A bedside drawer is kept straight by a fixed guide on the frame below it; this piece rides over that guide. Heights count from the frame's face, lengths from the inner face of the drawer front.

The guide is 22 mm wide and 7 mm high, with 0.5 mm of slippery tape on each flank. Side play should be 0.5 mm each way. The drawer's bottom panel has its underside at 12, and the piece is glued to it. The drawer front has a notch 12 mm deep and 40.2 mm wide for the piece's end. The drawer back, 15 mm thick, stands 308 mm behind the front and has a notch of the same width right through.

Nothing may touch the frame or the guide's top. A 70 N pull on one knob, 191 mm off centre, is resisted over 88 mm of guide, so each end of that length presses sideways with 152 N. 2,000 a year.

Side pressure and sliding call for a hard, even wood, so the piece is maple with its grain along the guide.

The groove is 24 mm wide: 22 for the guide, 1 for two tapes and 1 for play. It is 7 mm deep. The piece is 11 mm high and fills the space from 1 to 12, so it clears the frame and the guide's top by 1 mm each and leaves a 4 mm roof to glue to the panel.

At 40 mm wide it has lips 8 mm thick. If 20 mm of lip takes the 152 N, acting 4 mm from the root, the bending stress is 608 / 213 = 2.9 MPa.

The length is 12 + 308 + 15 = 335 mm. Both ends are then held in the notches, and the side force goes into front and back as well as the panel. The blank is sawn and grooved in one pass direction, open at both ends.

The part in CadQuery (millimetres):

```python
"""Drawer channel, drawn upside down with its groove upward.

z = 0 is the lips' face, at height 1; z = -11 is the face glued to the panel, at height 12.
x = 0 is the middle of its length, 155.5 behind the inner face of the drawer front.
"""

import cadquery as cq

DEPTH = 356
OVERHANG, REAR_OVERHANG = 5, 1
SIDE_EDGING_T = 3
BACK_T = 4
FRONT_Y = -DEPTH / 2 + OVERHANG + SIDE_EDGING_T  # the plane of drawer front and parting rail
REAR_Y = DEPTH / 2 - REAR_OVERHANG
BACK_Y = REAR_Y - BACK_T
FRONT_T = 18
GAP = 2  # between the drawer's rear face and the case back
LIFT = 1  # of front and channel over the frame, and of the groove's roof over the guide
TAPE_T = 0.5
DRAWER_Y = BACK_Y - GAP  # its rear face: the more of it stays in the case, the lighter it runs
DRAWER_L = DRAWER_Y - FRONT_Y
BOTTOM_Y = 12
NOTCH_DEEP = 12  # in the drawer front, for the channel's end and the guide's nose
CHANNEL_L, CHANNEL_W, CHANNEL_T = DRAWER_L - FRONT_T + NOTCH_DEEP, 40, BOTTOM_Y - LIFT
GUIDE_W = 22
GUIDE_T = 7
GUIDE_PLAY = 0.5
CHANNEL_GROOVE = GUIDE_W + 2 * (TAPE_T + GUIDE_PLAY)

channel = (
    cq.Workplane("XY")
    .rect(CHANNEL_L, CHANNEL_W)
    .extrude(-CHANNEL_T)
    .faces(">Z")
    .workplane()
    .rect(CHANNEL_L, CHANNEL_GROOVE)
    .cutBlind(-GUIDE_T)
)

result = channel
```
